This is the rear bar of a toy robot's leg, which keeps the foot level as the leg swings 10° each way. Heights are from its ankle pin. It turns on 4 mm pins at 0, in a fork 30 mm wide, and at 161, in one 24.4 mm wide. The leg's strut lies 20 mm ahead, its back face 12 mm ahead. Strut faces at each side of the bar, 13.9 mm apart and centred at 84, 5.6 to 8 mm from the middle, are there to end the swing. A centring spring, 7 mm across and 24 long, stands from 34 to 58, 8.2 mm ahead; the bar pushes its ends through 3.8 mm slots, with up to 9 N. At 170.5 it works a fork 4.5 mm wide in a 3 mm plate, with up to 50 N fore and aft. The robot's weight on one heel presses the bar with 34 N. Make 120,000 a year.

I start from the 34 N. A plain acetal bar 10 × 3.6 mm buckles at π² × 2,700 × 39 / 161² = 40 N, too close. A keel to 6 mm in front and a spine to 3.6 mm behind, both 2 mm thick, raise the upper half's stiffness about five times. The keel also carries the bending from the fork, 50 × 9.5 = 475 N mm at the hip.

Acetal runs on steel pins without bushes, and moulding gives all features in one piece, parted down the middle. The pin bosses are 29.4 and 24 mm long and nearly fill their forks, so that the bar stays square. Their bores are 4.2 mm at the middle and widen outward with draft.

Wings at 84, 7 mm high and 16 mm across, meet the strut's faces at about 10°. Two lugs, 3 mm wide, push the spring. The finger tapers toward a 4.3 mm round end, which rolls in the fork with 0.1 mm a side; its root sees about 20 MPa.

The model, in build123d:

```python
"""Rear link."""

import functools
import math
from build123d import *

HIP_Z = 213
ANKLE_Z = 52
LEG = HIP_Z - ANKLE_Z
LINK_GAP = 20
DRAFT = 1.0
PIN_DRAFT = 0.8
ROCKER_Y = 9.5
ROCKER_SLOT = 4.5
ROCKER_PLAY = 0.1
FINGER_ROOT = 6
FINGER_D = ROCKER_SLOT - 2 * ROCKER_PLAY
PIN_D = 4
PIN_BORE = 4.2
STRUT_W = 24
ANKLE_W = 29.4
LINK_W = 10
LINK_T = 3.6
WING_AT = 84
WING_L = 7
WING_SPAN = 16
LINK_KEEL = 6  # from the link's middle toward the strut
LEG_COIL_AT = 34
LEG_COIL_L = 24
LEG_COIL_Z = -11.8
COIL_LUG = 3


def slope(angle):
    return math.tan(math.radians(angle))


def join(*solids):
    add(list(solids))


def cut(*solids):
    add(list(solids), mode=Mode.SUBTRACT)


def outline(corners, grow=0.0):
    """A closed wire through corners (x, y) or (x, y, radius), anticlockwise, moved outward by grow."""
    points, ends, edges = [Vector(c[0], c[1]) for c in corners], [], []
    for k, corner in enumerate(corners):
        a, b = (points[k] - points[k - 1]).normalized(), (points[(k + 1) % len(points)] - points[k]).normalized()
        turn = math.atan2(a.cross(b).Z, a.dot(b))
        out = Vector(a.Y + b.Y, -a.X - b.X).normalized()
        tip = points[k] + out * (grow / math.cos(turn / 2))
        r = max(corner[2] + grow * math.copysign(1, turn), 0.3) if len(corner) > 2 else 0
        run = r * abs(math.tan(turn / 2))
        ends.append((tip - a * run, tip - out * math.copysign(r / math.cos(turn / 2) - r, turn), tip + b * run, r))
    for k, (start, middle, end, r) in enumerate(ends):
        edges.append(Edge.make_line(ends[k - 1][2], start))
        edges += [Edge.make_three_point_arc(start, middle, end)] if r else []
    return Wire(edges)


def box_corners(x0, x1, y0, y1, r=0):
    (x0, x1), (y0, y1) = sorted((x0, x1)), sorted((y0, y1))
    return [(x, y, r) if r else (x, y) for x, y in ((x0, y0), (x1, y0), (x1, y1), (x0, y1))]


def plate(wire, root, tip, draft=DRAFT):
    """An outline that stands on the height root and tapers to the height tip."""
    face = Face(wire).translate((0, 0, root))
    face = face if face.normal_at().Z * (tip - root) > 0 else -face
    return Solid.extrude_taper(face, (0, 0, tip - root), draft) if draft else Solid.extrude(face, (0, 0, tip - root))


def block(x0, x1, y0, y1, root, tip, r=0, draft=DRAFT):
    return plate(outline(box_corners(x0, x1, y0, y1, r)), root, tip, draft)


def post(x, y, d, root, tip, draft=PIN_DRAFT):
    """A drafted pin, d across at its tip."""
    h = abs(tip - root)
    return Solid.make_cone(d / 2 + h * slope(draft), d / 2, h, Plane((x, y, root), x_dir=(1, 0, 0), z_dir=(0, 0, tip - root)))


def pin(x, y, d, z0, z1):
    return Solid.make_cylinder(d / 2, abs(z1 - z0), Plane((x, y, min(z0, z1))))


@functools.cache
def make_rear_link():
    """The second bar of the parallelogram, with the spring's window, the wings of the stop and the finger for the plate's fork.

    X is up from the ankle pin, Y forward to the strut and Z along the pins, from the bar's middle.
    """
    low, high, t, middle = LEG_COIL_AT, LEG_COIL_AT + LEG_COIL_L, LINK_T / 2, LINK_GAP + LEG_COIL_Z
    with BuildPart() as part:
        for s in (1, -1):
            join(block(0, LEG, -t, t, 0, s * LINK_W / 2), *[post(x, 0, 2 * PIN_D, 0, s * w / 2) for x, w in ((0, ANKLE_W), (LEG, STRUT_W))])
            join(block(WING_AT - WING_L / 2, WING_AT + WING_L / 2, -t + 0.2, t - 0.2, 0, s * WING_SPAN / 2, draft=PIN_DRAFT))
        join(*[block(x, x + 3.5, 0, middle + 3.3, -COIL_LUG / 2, COIL_LUG / 2, draft=0) for x in (low - 3.5, high)], block(low, high, 0, middle - 4, -0.8, 0.8, draft=0))
        join(block(WING_AT - 8, LEG, -LINK_T, 0, -1, 1, draft=0))  # spine against buckling
        join(block(high, LEG, 0, LINK_KEEL, -1, 1, draft=0))  # keel against the finger's moment
        join(plate(outline([(LEG + 2, -FINGER_ROOT / 2), (LEG + ROCKER_Y, -1.5), (LEG + ROCKER_Y, 1.5), (LEG + 2, FINGER_ROOT / 2)]), -1.5, 1.5, 0), pin(LEG + ROCKER_Y, 0, FINGER_D, -1.5, 1.5))
        cut(*[post(x, 0, PIN_BORE, s * 16, 0) for x in (0, LEG) for s in (1, -1)])
    return part.part


result = make_rear_link()
```
